- Job: seal a drone's canopy to its hull, and keep water in the canopy's rear fan room off the deck joint. The front room stays dry. IP53, -20 to +55 °C.
- Datum: on the body's centre line, 88 ahead of the tail; x right, y forward, mm.
- It lies on the hull's 2 mm wide rim and on a deck flush with it, with a 0.3 gap between them. The deck ends at y 68.5; ahead of that there are only the rim and, under each front stop, a hull post 9 across, flush with the rim. To its corners before rounding, the hull is 84 wide at the tail (y -88) and 118 at the ears.
- A canopy wall from y 4 to 6 divides the rooms.
- Canopy stops, 1.4 high: round, 6.4 across, at (±39.5, 100); oblong, 6.4 x 7.4 with the length along y, at (±30, -82), and up to 0.5 off along y, as hull and canopy differ in printed length.
- Heat sink, 52 x 54, bedded on the deck at (0, -47).
- Grommet flange, 11 across, at (-6, -4).
- Flush screw heads, 6.7 across, at (±35.7, -66.9), (±45.1, -44.8), (±40.4, -55.9).
- 120 a year.

A band as wide as the rim would seal the canopy but leave the gap between deck and hull open to the wet room, and one of 3.5 mm would lap the deck by only 1.2 mm, with no wall pressing it there. So behind y 8 the gasket is a full floor, which covers that gap, except at the rear stops, and runs under the dividing wall. Ahead of it, where the room is dry, it narrows to a 3.5 mm band with a lobe round each front stop.

It is closed-cell foam, 2 mm thick. The 1.4 mm stops squeeze it by 30% and then carry the screw force, so tightening cannot crush it.

Holes clear the stops by 0.4 mm on diameter, and the rear two are slots, 8.8 mm long. Slots that merely matched the oblong stops, at 7.8 mm, would give a stop 0.2 mm at each end, but it can lie 0.5 mm off and would then crush the foam's edge; these leave 0.2 mm even then. They come within 1.6 mm of the tail's edge and bare the gap between deck and hull by its full 0.3 mm, so lay a bead of sealant round the edge of each, afresh whenever the canopy goes on. The heat sink and grommet have cut-outs; their own edges need sealant. The screw heads are left open, so the deck screws can be reached with the gasket stuck down; they need sealant under the head.

Laser cutting suits a flat foam shape at this number and needs no die. The foam must be free of chlorine, such as pure EPDM or silicone: neoprene and PVC give off hydrogen chloride in the beam, which is poisonous.

The part in CadQuery (millimetres):

```python
"""Deck gasket."""

import math
import cadquery as cq

SIDES = (1, -1)  # right, left
SUNK_D = 2.24 * 3
GASKET_T = 2
STOP_D = 6.4
ROTOR_X, ROTOR_Y = 149, {"rear": -102, "front": 100}
ARM_SWEEP = 23
ARM_L = 108
SOCKET = (20, 30, 25)
SOCKET_SCREW = 12
WALL = 2
PLAN = [(42, -88, 7), (59, -45, 5), (42, -21, 4), (42, 35, 3), (58, 42, 5), (57, 60, 30), (44.5, 104, 24), (28, 124, 20)]  # right half: x, y, corner radius
BOSS_D = 8
REAR_POST = (30, -82)
FRONT_POST = (39.5, 100)
CANOPY_SLOT = 1  # travel of the canopy's rear screws, for what hull and canopy differ in length as printed
BULKHEAD_Y = 4
RIM_GASKET_W = 3.5
COOLER_Y = -47
SINK = (52, 54)
FAN_WAY = (-6, -4)
GROMMET_HOLE = 8


def polar(centre, radius, angle):
    return centre[0] + radius * math.cos(math.radians(angle)), centre[1] + radius * math.sin(math.radians(angle))


def both(*points):
    """Points of the right side, each followed by its twin on the left."""
    return [(side * p[0], *p[1:]) for p in points for side in SIDES]


INWARD = {"rear": 180 - ARM_SWEEP, "front": 180 + ARM_SWEEP}  # from the right rotors to the body
SOCKET_AT = {end: polar((ROTOR_X, y), ARM_L + SOCKET[0] / 2, INWARD[end]) for end, y in ROTOR_Y.items()}
PILLARS = both(*[polar(SOCKET_AT[end], SOCKET_SCREW, INWARD[end] + turn) for end in ROTOR_Y for turn in (90, -90)])
ARM_SCREWS = both(*SOCKET_AT.values())
SUNK_SCREWS = PILLARS[:4] + ARM_SCREWS[:2]  # the rear ones lie flush, in the fan's room


def outline(corners, inset=0):
    """A closed wire through anticlockwise corners (x, y, radius), drawn in by inset."""
    points, arcs = [cq.Vector(x, y) for x, y, _ in corners], []
    for k, p in enumerate(points):
        a, b = (p - points[k - 1]).normalized(), (points[(k + 1) % len(points)] - p).normalized()
        radius = max(corners[k][2] - math.copysign(inset, a.cross(b).z), 0.6)
        corner = p + cq.Vector(-a.y - b.y, a.x + b.x) * (inset / (1 + a.dot(b)))
        run = radius * math.tan(a.getAngle(b) / 2)
        arcs.append((corner - a * run, corner + b * run))
    wire = cq.Workplane("XY").moveTo(arcs[-1][1].x, arcs[-1][1].y)
    for start, end in arcs:
        wire = wire.lineTo(start.x, start.y).tangentArcPoint((end.x, end.y), relative=False)
    return wire.close()


def whole(half):
    return [*half, *[(-p[0], *p[1:]) for p in reversed(half)]]


def plan(inset=0):
    return outline(whole(PLAN), inset)


# Stuck on the deck, it seals the canopy to the hull and floors the fan's room, which is wet; the heat sink and the grommet are bedded in sealant
dry_room = (
    plan(RIM_GASKET_W)
    .extrude(GASKET_T)
    .cut(cq.Workplane("XY").center(0, BULKHEAD_Y + 2 * WALL - 100).rect(200, 200).extrude(GASKET_T))
    .cut(cq.Workplane("XY").pushPoints(both(FRONT_POST)).circle(BOSS_D / 2 + 1.5).extrude(GASKET_T))
)
gasket = (
    plan()
    .extrude(GASKET_T)
    .cut(dry_room)
    .cut(cq.Workplane("XY").center(0, COOLER_Y).rect(*SINK).extrude(GASKET_T))
)

# the canopy's screws: round at the front, where they locate it, and slotted along y at the rear
stop_hole = STOP_D + 0.4
gasket = (
    gasket.cut(cq.Workplane("XY").pushPoints(both(FRONT_POST)).circle(stop_hole / 2).extrude(GASKET_T))
    # the rear stops are longer by the travel, and shift by half of it either way
    .cut(
        cq.Workplane("XY")
        .pushPoints(both(REAR_POST))
        .slot2D(2 * CANOPY_SLOT + stop_hole, stop_hole, 90)
        .extrude(GASKET_T)
    )
    .cut(cq.Workplane("XY").pushPoints([FAN_WAY]).circle((GROMMET_HOLE + 3.4) / 2).extrude(GASKET_T))
    .cut(cq.Workplane("XY").pushPoints(SUNK_SCREWS).circle((SUNK_D + 0.4) / 2).extrude(GASKET_T))
)

result = gasket
```
